- Closes the open, flooded bow of a pool skimmer's left float. It lets water in and out, keeps leaves out and steers them toward the intake.
- Coordinates: x outboard from the craft's centreline, y aft from its middle, z up from the ground.
- Opening: from a ledge at z = 55 to the shell's edge at z = 131. The hull side's inner face lies at x = 222 below and 227 above, with a backing rib that ends at z = 100 and whose front leans from y = -221.8 at the ledge to -221.3 at its top.
- The intake's side wall passes x = 154, y = -175 at z = 86, runs outward by 17.5 degrees toward the bow, and leans inboard by 5.7 degrees as it rises. M4 screws enter it square at y = -181, z = 117 and y = -187, z = 67.
- Behind it stands an axle nut at x = 211, y = -221, 9.2 mm across its corners, up to z = 61.
- A guide wheel reaches y = -250 and takes the knocks from walls.
- Half under water, in full sun; 20,000 a year.

UV-stabilised PP shrugs off pool water and bends under a knock rather than cracking; plain PP would turn brittle in the sun. The grille is one moulded wall, 2.5 mm thick, from z = 55.6 to 130.8, which leaves 0.6 mm at the ledge and 0.2 mm at the shell.

From a rounded tip near y = -230 its face slants back by 35 degrees, so leaves slide toward the intake. There it turns into a flange that laps over the intake's wall and takes both screws. At the other end a short return stops ahead of the hull's rib, by 0.2 mm at the ledge and 0.7 mm at the rib's top, so a push on that edge lands on the hull and needs no third screw. The top 31 mm of the edge have no rib behind them, and rely on the return's own stiffness.

Eight sloping slots, 4.2 mm wide, open about 560 mm² as seen from ahead. All are cut straight fore and aft, so a tool that opens that way forms them without slides. The 4.5 mm screw holes lie at an angle to that, and are drilled.

CAD program (CadQuery, mm):

```python
"""Port grille."""

from math import cos, radians, tan
import cadquery as cq

WALL = 2.5
KEEL = 30
LEDGE = 55
SHEER = 131
BOW_Y = (-229, -230.5)
FUNNEL_X, FUNNEL_Y, FUNNEL_ANGLE = (159.5, 149.5), -175, 17.5
TIP_X, TIP_ANGLE = (209, 205), 35
SIDE_ROWS = [(-250, 222.5, 228), (-150, 219, 235), (-50, 218, 237), (20, 219, 235.5), (85, 219, 231.5), (160, 215, 223), (260, 200, 205)]  # y, x at keel, x at sheer
GRILLE_SLOTS = [(202, 99, 15.5), (186, 100, 13), (176.5, 97, 18), (202.5, 85, 12.5), (198, 76.5, 20.5), (189, 72, 10.5), (174.5, 85.5, 9.5), (176.5, 71, 8.5)]
SLOT_WIDTH, SLOT_ANGLE = 4.2, 44
GRILLE_SCREWS = [(-181, 117), (-187, 67)]
GRILLE_HOLE = 4.5
GRILLE_RETURN = -222  # where its outer edge ends
GRILLE_FOOT = LEDGE + 0.6  # clear of the ledge by its gate's vestige


def outline(corners, z=0):
    """A closed wire at height z through corners (x, y, radius)."""
    points = [cq.Vector(c[0], c[1], z) for c in corners]
    runs = []
    for k, point in enumerate(points):
        if len(corners[k]) < 3:
            runs.append([point])
            continue
        radius = corners[k][2]
        come = (point - points[k - 1]).normalized()
        go = (points[(k + 1) % len(points)] - point).normalized()
        half = come.getAngle(go) / 2
        reach = radius * tan(half)
        middle = point + (go - come).normalized() * (radius * (1 / cos(half) - 1))
        runs.append([point - come * reach, middle, point + go * reach])
    edges = []
    for run, after in zip(runs, runs[1:] + runs[:1]):
        if len(run) == 3:
            edges.append(cq.Edge.makeThreePointArc(*run))
        edges.append(cq.Edge.makeLine(run[-1], after[0]))
    return cq.Wire.assembleEdges(edges)


def at_level(keel_and_sheer, z):
    return keel_and_sheer[0] + (keel_and_sheer[1] - keel_and_sheer[0]) * (z - KEEL) / (SHEER - KEEL)


def funnel_x(y, z, inset=0):
    """The hull's inner face at the bow, which narrows the intake."""
    return at_level(FUNNEL_X, z) - (y - FUNNEL_Y) * tan(radians(FUNNEL_ANGLE)) + inset / funnel_normal().x


def funnel_normal():
    return cq.Vector(1, tan(radians(FUNNEL_ANGLE)), (FUNNEL_X[0] - FUNNEL_X[1]) / (SHEER - KEEL)).normalized()


def stem_y(x, z, inset=0):
    """The slanted face between the bow's tip and the funnel."""
    return at_level(BOW_Y, z) + (at_level(TIP_X, z) - x) * tan(radians(TIP_ANGLE)) + inset / cos(radians(TIP_ANGLE))


def bow_corner(z, funnel_inset, stem_inset):
    """Where the slanted face meets the funnel."""
    x = funnel_x(stem_y(0, z, stem_inset), z, funnel_inset) / (1 - tan(radians(TIP_ANGLE)) * tan(radians(FUNNEL_ANGLE)))
    return x, stem_y(x, z, stem_inset)


def bow_tip(z, inset):
    return at_level(TIP_X, z) + inset * tan(radians(TIP_ANGLE / 2)), at_level(BOW_Y, z) + inset


def hull_side_x(z):
    """The inner face of the hull's side at the bow."""
    return at_level((SIDE_ROWS[0][1], SIDE_ROWS[0][2] + 1.5), z) - WALL


def grille_tail(z):
    """Where the grille's flange ends."""
    return -183.5 + 13.5 * (z - LEDGE) / (SHEER - LEDGE)


def grille_plan(z):
    """The grille's face from its outer return to its flange, closed behind."""
    side, tail = hull_side_x(z) - 0.9, grille_tail(z)
    return outline([
        (side, GRILLE_RETURN + 1),
        (side - 0.3, at_level(BOW_Y, z), 5),
        (*bow_tip(z, 0), 16),
        (*bow_corner(z, -WALL, 0), 4),
        (funnel_x(tail, z, -WALL), tail),
        (side - 30, tail),
    ], z)


def room_plan(z):
    side = hull_side_x(z) - 0.9 - WALL
    return outline([
        (side + 20, GRILLE_RETURN),
        (side, GRILLE_RETURN),
        (side - 0.2, at_level(BOW_Y, z) + WALL, 2.5),
        (*bow_tip(z, WALL), 16 - WALL),
        (*bow_corner(z, 0, WALL), 1.5),
        (funnel_x(-150, z), -150),
        (side + 20, -150),
    ], z)


def on_front(edge):
    center = edge.Center()
    return center.y < stem_y(center.x, SHEER) + 1 or center.y < GRILLE_RETURN


grille_room = cq.Solid.makeLoft([room_plan(LEDGE - 1), room_plan(SHEER + 1)], True)

grille = (
    cq.Workplane(obj=cq.Solid.makeLoft([grille_plan(GRILLE_FOOT), grille_plan(SHEER - 0.2)], True))
    .faces(">Z").edges().filter(on_front).fillet(1.8)
    .cut(cq.Workplane(obj=grille_room))
)

for x, z, length in GRILLE_SLOTS:
    slot = cq.Workplane("XZ").center(x, z).slot2D(length + SLOT_WIDTH, SLOT_WIDTH, -SLOT_ANGLE).extrude(240)
    grille = grille.cut(slot)

for y, z in GRILLE_SCREWS:
    plane = cq.Plane(
        origin=(funnel_x(y, z), y, z),
        xDir=funnel_normal().cross(cq.Vector(0, 0, 1)),
        normal=funnel_normal(),
    )
    grille = grille.cut(cq.Workplane(plane).circle(GRILLE_HOLE / 2).extrude(6, both=True))

result = grille
```
